A walking robot of 0.7 kg, payload included, stands on six of these. Design the foot that goes on the end of its shin.

Measure upward from the point that touches the floor, along the shin, in mm. The shin ends in a flat blade 4 thick. Its lower edge is at 6.5 and is 9 wide there, growing wider upward. A 1.7 hole goes through its thickness at 9.5, on the centre line. The blade is solid up to 13.

The shin leans up to 15° in or out, and turns over the foot at each stride. The contact must roll smoothly and not catch on thin carpet. One foot carries 2.9 N in walking, 10 N when a drive stalls, and 5 N sideways. It is the part that wears, so it must come off with a screwdriver; 2 × 8 screws are in stock. Make 120 a year, for dry floors and desks.

A foot that meets the floor at changing angles wants a round end, so this is a half ball of 4.5 mm radius under a short stem, 9 mm in diameter. It rolls without an edge that could catch.

The stem is slotted 4.2 mm wide and straddles the blade. The blade's edge stands on the slot's floor at 6.5 mm, so the weight goes straight into the ball and not through the screw. The two prongs are 2.4 mm thick, or 1.8 mm on the side of the screw's head, and take a sideways push across the blade. Their mouth is chamfered, and they narrow to 4.4 mm wide at a height of 10 mm.

One 2 × 8 screw crosses at 9.5 mm. It passes freely through one prong and cuts its thread in the blade and the other prong. Its head sits on a flat at 3.9 mm, so the tip stays inside the far side. The screw also holds the foot against a push along the blade, where the slot is open. There 5 N at the floor, 9.5 mm below the screw, presses the blade's corner, 4.5 mm out, on the slot's floor with 10.6 N, so the screw bears 12 N at most. On the 1.8 mm prong alone that is 3.3 MPa, which is little for PLA.

It is PLA, printed on the ends of its prongs with the ball up and a 4 mm brim, as they are a small footing. Hard plastic may slip on a polished desk; that needs a test.

The part in CadQuery (millimetres):

```python
"""Foot tip. Stands on its ball: z up the tibia, y through the web."""

import math

import cadquery as cq

TIBIA = 89
FOOT_R = 4.5
FIT = 0.1
LEAD_IN = 0.4
CLEAR_D = 2.2
PILOT_D = 1.7
HEAD_SEAT_D = 4.2
WEB_T = 4
WEB_END = 82.5
FIN_TOP, FIN_FOOT, FIN_T, FOOT_SCREW_X = 76, 79, 4.4, 79.5

top, shoulder = TIBIA - FIN_TOP, TIBIA - FIN_FOOT
screw_z = TIBIA - FOOT_SCREW_X

foot = (
    cq.Workplane("XZ")
    .moveTo(0, 0)
    .threePointArc(
        (FOOT_R * math.sin(math.pi / 4), FOOT_R * (1 - math.cos(math.pi / 4))),
        (FOOT_R, FOOT_R),
    )
    .lineTo(FOOT_R, top)
    .lineTo(0, top)
    .close()
    .revolve(360, (0, 0), (0, 1))
)

cheek = (
    cq.Workplane("XZ")
    .polyline([(FIN_T / 2, top), (FIN_T / 2, shoulder), (FIN_T / 2 + 3, shoulder - 3.5), (FIN_T / 2 + 3, top)])
    .close()
    .extrude(FOOT_R, both=True)
)
foot = foot.cut(cheek).cut(cheek.mirror("YZ"))

half = [(WEB_T / 2 + FIT, TIBIA - WEB_END), (WEB_T / 2 + FIT, top - LEAD_IN), (WEB_T / 2 + FIT + LEAD_IN, top)]
web_slot = (
    cq.Workplane("YZ")
    .polyline(half + [(-y, z) for y, z in reversed(half)])
    .close()
    .extrude(FOOT_R + 1, both=True)
)
foot = foot.cut(web_slot)

screw = cq.Workplane("XZ", origin=(0, 0, screw_z))
foot = foot.cut(screw.circle(PILOT_D / 2).extrude(FOOT_R + 1))
foot = foot.cut(screw.circle(CLEAR_D / 2).extrude(-(FOOT_R + 1)))

head_seat = (  # flat under the screw's head
    cq.Workplane("XY", origin=(0, FOOT_R - 0.6, screw_z - HEAD_SEAT_D / 2))
    .box(2 * FOOT_R, 1, top, centered=(True, False, False))
)
result = foot.cut(head_seat)
```
